A tilting blasting head is centred by springs, and each lower spring hooks to an eye on the head's steel foot. That eye is your part. The foot's flat top is the datum, and the eye is welded to it. Sideways from the head's middle, a pedestal wall ends at 58 mm and the foot's edge is at 81, so the eye must stand between them. The spring's hook is bent from 3 mm wire and the spring is 24 mm outside. It pulls upward and outward, about 19 degrees off vertical in the sideways direction, with up to 200 N at full tilt. The head moves all the time while blasting, so the hook rocks in its hole. Spray and grit reach everything here. 120 a year.

I set the eye as a flat tab standing sideways, so the slanting pull lies nearly in its plane and hardly bends it over its thin direction.

The tab is 3 mm S235, laser-cut, 17 mm wide and 19.5 high, which fits the 23 mm beside the pedestal wall. Its 8 mm hole sits 11 mm up. That leaves 7 mm below for the weld and 4.5 mm of metal on the other three sides. Beside the hole the section is 9 × 3 = 27 mm², so 200 N makes only 7 MPa. The size comes from the hook and the weld, not from strength.

An 8 mm hole lets the 3 mm wire rock freely. A sharp laser-cut edge would saw into it, so the tabs are tumbled before welding. The top corners are rounded to 7.5 mm to clear the hook. The tab is painted with the foot.

The part in build123d (millimetres):

```python
"""Foot eye, drawn lying flat: x runs sideways, y up from the foot's top (y = 0), z through the thickness."""

from build123d import *

TAB_T, TAB_W, TAB_RISE, TAB_HOLE = 3, 17, 11, 8
BASE = (Align.CENTER, Align.CENTER, Align.MIN)


def outline(points, plane=Plane.XY):
    """A closed outline; a third number rounds that corner."""
    area = sum(a[0] * b[1] - b[0] * a[1] for a, b in zip(points, points[1:] + points[:1]))
    with BuildSketch() as sketch:
        Polygon(*[p[:2] for p in points[:: 1 if area > 0 else -1]], align=None)
        for p in points:
            if len(p) > 2 and p[2]:
                fillet(sketch.vertices().sort_by_distance((p[0], p[1], 0))[0], p[2])
    return plane * sketch.sketch


def plate(points, t, holes=()):
    """A flat piece on z = 0 with round holes (x, y, d)."""
    with BuildPart() as part:
        extrude(outline(points), t)
        for x, y, d in holes:
            with Locations((x, y)):
                Cylinder(d / 2, t, align=BASE, mode=Mode.SUBTRACT)
    return part.part


half, top = TAB_W / 2, TAB_RISE + TAB_W / 2

result = plate([(-half, 0), (half, 0), (half, top, half - 1), (-half, top, half - 1)], TAB_T, [(0, TAB_RISE, TAB_HOLE)])
```
